A self-adhesive breadboard, 165 × 55 mm, has to be held on the outside of a rover's body, where students push sensors and wires into it. Two upright square tubes stand there, 25.4 mm wide with 1.5 mm walls, their centres 50.8 mm to each side of the datum. At datum height each has a 5.3 mm hole in its outer wall and an 8.2 mm hole opposite. On the outer wall of the right-hand tube, 25.4 mm above the datum, sits the head of an M5 bolt, 3.5 mm high. The board's middle lies 4 mm to the right of the datum and 2.2 mm above it, and with its sensors it weighs about 95 g. Two of these parts are needed a year, for use in dry weather.

The adhesive needs a flat face with no screw heads in it. So the plate is fixed from behind: M4 × 6 screws go in through each post's 8.2 mm hole, and their heads bear inside the outer wall.

That sets the thickness. The screw reaches 6 − 1.5 = 4.5 mm into the plate, and at 5 mm its tip stays 0.5 mm short of the board. The thread is then about six turns. The plate ends below the bolt head on the right-hand post, and its 5 mm carries the board over that head with 5 − 3.5 = 1.5 mm to spare.

The plate is 6061-T6, laser-cut to 176 × 46 mm with 3 mm corners, then drilled and tapped M4 in two places 101.6 mm apart. It backs an area of about 150 × 37 mm, and the board overhangs it at the top and on the left. The plate runs on 25 mm past the board's right end.

The model, in FreeCAD:

```python
"""Sensor plate.

The origin is the middle of the face that lies on the posts, 24 mm to the right of the datum and 10.8 mm below it.
Seen from outside, x runs to the right and y up; z points out toward the board.
"""

import FreeCAD as App
import Part
from FreeCAD import Vector

PITCH = 25.4
TUBE = 25.4
HALF = TUBE / 2
SIDES = (-1, 1)
PIVOT_Z = 138.8
BEAM_TOP = PIVOT_Z + HALF
MOUNT_HIGH = 20
LOW_Z = BEAM_TOP + MOUNT_HIGH + HALF
SENSOR_PLATE, SENSOR_PLATE_AT, SENSOR_BOLT_Z = (176, 46, 5), (24, 275), LOW_Z + 4 * PITCH
DOWN = Vector(0, 0, -1)


def drill(part, holes):
    """Cuts a list of holes into the part being built."""
    return part.cut([Part.makeCylinder(d / 2, depth, at, way) for at, way, d, depth in holes])


def both(*xs):
    return [i * x for x in xs for i in SIDES]


SENSOR_TAPS = [(Vector(x - SENSOR_PLATE_AT[0], SENSOR_BOLT_Z - SENSOR_PLATE_AT[1], SENSOR_PLATE[2]), DOWN, 4, SENSOR_PLATE[2]) for x in both(2 * PITCH)]

length, width, t = SENSOR_PLATE
holes = SENSOR_TAPS

part = Part.makeBox(length, width, t, Vector(-length / 2, -width / 2, 0))
corners = [e for e in part.Edges if e.BoundBox.ZLength > t / 2]
part = part.makeFillet(3, corners)
part = drill(part, holes)

result = part
Part.show(result)
```
